- Closes the lowest part of a cabinet's rear and holds the building's lines, so that the panel above can come off without disturbing them.
- Datum: middle of its lower edge, seen from behind; x to the right, y up.
- Stand: steel posts with M5 threads at x = ±240 mm, y = 40 and 115 mm. The screws have captive washers 15 mm across; head and washer together are 4.9 mm high.
- Water inlet: M20 neck at (143.4, 105). Nitrogen inlet: M20 at (-173.4, 105). Air inlet: M14 at (-12.5, 105).
- Drain at (-32.2, 208): its fixed union is 80 mm across, and the plate must pass over it.
- Exhaust tube: 50 mm, at (-32.2, 300).
- Cabinet width: 540 mm. The panel above should reach down as far as it can.
- Load: about 20 N on each inlet from 2.8 bar in a 9.53 mm line.
- Wet room air, 20 to 40 °C.
- Yearly need: 40.

The three inlets sit low, but drain and exhaust reach up to 325 mm. A plain rectangle that high would cover the bay which the removable panel should open. I keep the full 540 mm width only up to 145 mm, and run a tongue 110 mm wide up to 345 mm round the two pipes.

The drain hole is 82 mm, so the plate slides over the 80 mm union. That leaves 14 mm of tongue on each side. The exhaust hole is 52 mm. The inlets get 20.5 and 14.5 mm, close enough for their nuts to clamp on the sheet.

It is routed from 10 mm PP, which does not corrode and is ample for 20 N a line. The tongue's corners have 8 mm radii. Four 9 mm holes with 19 mm counterbores let the plastic grow on the steel posts and sink the screw heads.

The part in OpenSCAD (millimetres):

```openscad
// Utility plate. Stays on the stand, with all five lines to the building.

$fn = 96;

WIDTH = 540;
SKIRT = 70;  // floor to the cabinet's lower edge
SHEET = 10;
EDGE = 1;  // chamfer round the panels
JOINT = 0.5;  // gap between panels
FLOAT_HOLE = 9;  // lets a PP panel grow on the welded stand
FLOAT_SINK = 19;
UTILITY_SEAM = 215;
UTILITY_TONGUE = [110, 415, 8];  // round the drain and exhaust pipes: width, top, corner radius
BORE = 320;
TROUGH_ANGLE = 11;
DRAIN_R = 169;
SPRAY_ANGLE = 50;
SPRAY_W = 40;
PAD_T = 12;
MANIFOLD_T = 33;
TUBE = 40;
SHELF_TOP = 240;
REAR_SCREW_ZS = [110, 185];
UNION_THREAD = [20, 1.5];
AIR_THREAD = [14, 1];
INLET_Z = 175;
AIR_X = 12.5;
GAS_INLET = 30;
OUTLET_UP = 28;
DRAIN_UNION_D = 80;
EXHAUST_D = 50;
EXHAUST_UP = 120;
INSIDE = WIDTH / 2 - SHEET;
POST_X = INSIDE - TUBE / 2;
PAD_R = sqrt(pow(BORE / 2, 2) - pow(SPRAY_W / 2, 2));
GALLERY_UP = PAD_T + MANIFOLD_T / 2;
LINE_X = (PAD_R + GALLERY_UP) * sin(SPRAY_ANGLE);
DRAIN_X = DRAIN_R * sin(TROUGH_ANGLE);
GAS_X = LINE_X + GAS_INLET;
BOX_Z = SHELF_TOP + SHEET;
SIDES = [-1, 1];
EPS = 0.01;

UTILITY_HOLES = [for (side = SIDES, z = REAR_SCREW_ZS) [side * POST_X, z]];


// Holes from the top face down; the default depth goes through the sheet.
module drill(places, d, depth = SHEET + EPS) {
    for (p = places)
        translate([p[0], p[1], -depth])
            cylinder(d = d, h = depth + EPS);
}

module floating_holes(places) {
    drill(places, FLOAT_HOLE);
    drill(places, FLOAT_SINK, SHEET / 2);
}

// A sheet of convex outline, chamfered round its top face.
module sheet() {
    translate([0, 0, -SHEET])
        hull() {
            linear_extrude(SHEET - EDGE) children();
            linear_extrude(SHEET) offset(delta = -EDGE) children();
        }
}

// The rounded inner corner between the seam and the right side of the tongue.
module seam_corner() {
    wide = UTILITY_TONGUE[0];
    r = UTILITY_TONGUE[2];
    lap = 2 * EDGE;
    difference() {
        translate([wide / 2 - lap, UTILITY_SEAM - lap, -SHEET])
            cube([r + lap, r + lap, SHEET]);
        translate([wide / 2 + r, UTILITY_SEAM + r, 0]) {
            translate([0, 0, -SHEET - EPS])
                cylinder(r = r, h = SHEET + 2 * EPS);
            translate([0, 0, -EDGE])
                cylinder(r1 = r, r2 = r + EDGE + EPS, h = EDGE + EPS);
        }
    }
}

// The panel from the cabinet's lower edge to the stepped seam.
module rear_panel() {
    wide = UTILITY_TONGUE[0];
    top = UTILITY_TONGUE[1];
    r = UTILITY_TONGUE[2];
    root = UTILITY_SEAM - 20;  // the tongue starts inside the wide part

    sheet()
        translate([-WIDTH / 2, SKIRT])
            square([WIDTH, UTILITY_SEAM - SKIRT]);

    translate([-DRAIN_X, 0, 0]) {
        sheet()
            hull() {
                translate([-wide / 2, root])
                    square([wide, r]);
                for (side = SIDES)
                    translate([side * (wide / 2 - r), top - r])
                        circle(r);
            }
        seam_corner();
        mirror([1, 0, 0]) seam_corner();
    }
}


translate([0, -SKIRT, 0])
    difference() {
        rear_panel();
        floating_holes(UTILITY_HOLES);
        drill([[LINE_X, INLET_Z], [-GAS_X, INLET_Z]], UNION_THREAD[0] + JOINT);
        drill([[-AIR_X, INLET_Z]], AIR_THREAD[0] + JOINT);
        drill([[-DRAIN_X, BOX_Z + EXHAUST_UP]], EXHAUST_D + 2);
        drill([[-DRAIN_X, BOX_Z + OUTLET_UP]], DRAIN_UNION_D + 2);  // the plate goes on over the union
    }
```
